An 18 mm hole in the side of a servo motor's cover gives a key access to the encoder coupling. A cover plate, 25 mm square and 1.5 thick, closes it with four M3 screws on a 19.5 mm square, centred on the hole. We need the seal between that plate and the flat, painted aluminium around the hole.

Coolant mist and oil reach it from outside. The dealer takes it off for an encoder change and puts it back, so it should come away in one piece. The screws are tightened lightly, with locking compound. The flat runs on for at least 9 mm above, below and behind the plate, but in front the cover ends only 2 mm from it, at the joint with the next housing. The yearly need is 2,000.

Oil and coolant suggest nitrile rubber. Solid sheet suits a joint as small as this, because four light screws can squeeze it and it survives refitting. It is 0.8 mm thick and is squeezed to 0.65 mm, or 19 %.

The shape is a 26.5 mm square with an 18 mm opening, level with the hole, and four 3.2 mm holes. It reaches 0.75 mm past the plate on each side, which leaves 1.25 mm to the cover's front edge, so it can't grow much that way. Between opening and screw hole 3.2 mm of rubber remains, and 1.9 mm between screw hole and edge.

Such narrow webs are too fine for our steel-rule dies, so the gasket is cut by laser, which also needs no tool.

CAD program (build123d, mm):

```python
"""Inspection gasket."""

from build123d import *

GASKET_T = 0.8
WINDOW_D = 18
INSPECTION_W = 25
INSPECTION_PITCH = 19.5


def corners(width, height):
    return [(sx * width / 2, sy * height / 2) for sx, sy in ((1, 1), (-1, 1), (-1, -1), (1, -1))]


INSPECTION_SCREWS = corners(INSPECTION_PITCH, INSPECTION_PITCH)
length = INSPECTION_W + 1.5
width = INSPECTION_W + 1.5
thickness = GASKET_T
radius = 1.5
holes = INSPECTION_SCREWS
diameter = 3.2
opening = WINDOW_D

with BuildPart() as plate:
    with BuildSketch():
        RectangleRounded(length, width, radius)
        with Locations(*holes):
            Circle(diameter / 2, mode=Mode.SUBTRACT)
        if opening:
            Circle(opening / 2, mode=Mode.SUBTRACT)
    extrude(amount=thickness)

result = plate.part
```
